At the rear of a robot's drive, one bracket has to carry a bearing, two encoder readers and a circuit board. We use 1200 a year. Datum: the motor can's rear face, z = 0.

- Can: a spigot 81.99 mm across, from z = -1.5 to 0, with four M3 threads from z = -1.5 at x = ±22, y = ±38.1 mm.
- Inside: a brake up to 80 mm across and 21 mm long, then a 44 mm encoder ring ending at z = 29.5.
- Cable tube: bearing 20 x 27 x 4 mm, z = 30 to 34, with another 44 mm ring from z = 34.5.
- Readers: one beside each ring on the +y side, sharing two M2 screws at x = ±7, y = 28.3.
- Lead anchor: two M3 at x = 38, y = ±6, from below.
- Board: underside at z = 46, on M3 pillars on an 88 mm circle at 45°. Its transistors, in a row 50 mm along y at x = -35.5, need cooling through a 2.5 mm pad.

Leads pass on the +x, -x and +y sides. The whole enters through a 116 mm opening.

Rings and readers must agree within tenths of a millimetre, so one piece holds the tube's bearing and both readers. It is turned from 6061 bar, which also conducts the transistors' heat, and then milled.

The shape is a cup, 95 mm outside and 82 mm inside, standing over the brake with 1 mm to spare all round. Its rim centres on the can's spigot. Two crossing cuts, 30 mm wide, open windows for the leads and the anchor, and leave four legs. Long M3 screws run down through the legs into the can.

The plate on top is 4 mm thick, the same as the bearing it holds. Both readers lie against it, one below and one above, so the same two screws clamp both.

A rib, 6 mm wide and 50 mm long, rises 9.5 mm from the plate to the thermal pad under the transistors. The pillars' threads go 7 mm deep, since they stand over the legs.

CAD program (build123d, mm):

```python
"""Large end shield."""

import math
from build123d import *

class Sizes:
    """A set of named sizes."""

    def __init__(self, **sizes):
        self.__dict__.update(sizes)


CLEAR = {2: 2.4, 3: 3.4, 4: 4.5, 5: 5.5, 6: 6.6, 8: 9}  # clearance holes
READ_GAP = 0.3
ANCHOR = Sizes(t=1.5, wide=22, reach=18, screw_at=13.5, pitch=12, tongue=4, drop=11, barb=(6, 2), tie_at=6.5)
READER = Sizes(deep=10, wide=20, high=5, pitch=14, screw_at=6)
PLATE_T = 4
SHIELD_L = Sizes(d=95, bore=82, high=30, window=30, rib=(6, 50), rib_x=-35.5, anchor_x=51.5, screw=40, bearing=(20, 27, PLATE_T), code=6704, nut=(24, 3), pitch=1)
SHIELD_STEP = 1.5
SHIELD_ANGLE = 60
PAD_T = 2.5
PILLAR_STUD = 6
BOARD_PILLAR = 12
BOARD_L = Sizes(name="Large", size="Large", shield=SHIELD_L, d=104, hole=30, pillar_r=44, ring=44, tie_r=20, amps=(21, 35), flats={0: 42, 90: 44, 180: 44}, sockets={
    "port power": ("XT30", 0, 39, -8, 1), "port bus": ("GH4", 0, 42, 8, 1), "motor": ("MR60", 180, 44, 0, 1),
    "tube power": ("XT30", 270, 22.5, -3, -1), "tube bus": ("GH4", 45, 22.5, 0, -1),
    "brake": ("GH2", 90, 44, -13, 1), "output encoder": ("SH6", 90, 44, 0, 1), "motor encoder": ("SH6", 90, 44, 13, 1)})
UP = (Align.CENTER, Align.CENTER, Align.MIN)
DOWN = (Align.CENTER, Align.CENTER, Align.MAX)


def section(points):
    """Half a section to revolve about z, from corners (radius, height)."""
    with BuildSketch(Plane.XZ) as sketch:
        with BuildLine():
            Polyline(*points, close=True)
        make_face()
    return sketch.sketch


def polar(r, angle):
    return r * math.cos(math.radians(angle)), r * math.sin(math.radians(angle))


def circle_of(pcd, count, start=0):
    return [polar(pcd / 2, start + 360 * k / count) for k in range(count)]


def corners(x, y):
    return [(x, y), (-x, y), (-x, -y), (x, -y)]


def pillar_points(board):
    return circle_of(2 * board.pillar_r, 4, 45)


def shield_screws(board):
    return corners(*polar(board.pillar_r, SHIELD_ANGLE))


def reader_screws(board):
    return [(side * READER.pitch / 2, board.ring / 2 + READ_GAP + READER.screw_at) for side in (-1, 1)]


def anchor_screws(x=0):
    """Of a lead anchor whose tongues' faces lie at x."""
    return [(x - ANCHOR.screw_at, side * ANCHOR.pitch / 2) for side in (-1, 1)]


def shield_bores(s):
    """From the legs' feet to the plate's top; z = 0 is the motor can's rear face."""
    pilot, seat = s.bore / 2, s.bearing[1] / 2
    return [(pilot + 0.3, -SHIELD_STEP), (pilot, 0.3 - SHIELD_STEP), (pilot, s.high), (seat, s.high), (seat, s.high + PLATE_T - 0.3), (seat + 0.3, s.high + PLATE_T)]


board = BOARD_L

s, top = board.shield, board.shield.high + PLATE_T
with BuildPart() as shield:
    revolve(section([*shield_bores(s), (s.d / 2, top), (s.d / 2, -SHIELD_STEP)]), Axis.Z)
    with BuildSketch(Plane.XY.offset(s.high)):  # windows for the leads
        Rectangle(2 * s.d, s.window)
        Rectangle(s.window, 2 * s.d)
    extrude(amount=-s.high - SHIELD_STEP, mode=Mode.SUBTRACT)
    with Locations((s.rib_x, 0, top)):
        Box(*s.rib, BOARD_PILLAR - PAD_T, align=UP)
    for d, points, depth in ((CLEAR[3], shield_screws(board), top + SHIELD_STEP), (3, pillar_points(board), PILLAR_STUD + 1), (CLEAR[2], reader_screws(board), PLATE_T),
                             (3, anchor_screws(s.anchor_x), PLATE_T)):
        with Locations(*[(x, y, top) for x, y in points]):
            Cylinder(d / 2, depth, align=DOWN, mode=Mode.SUBTRACT)

result = shield.part
```
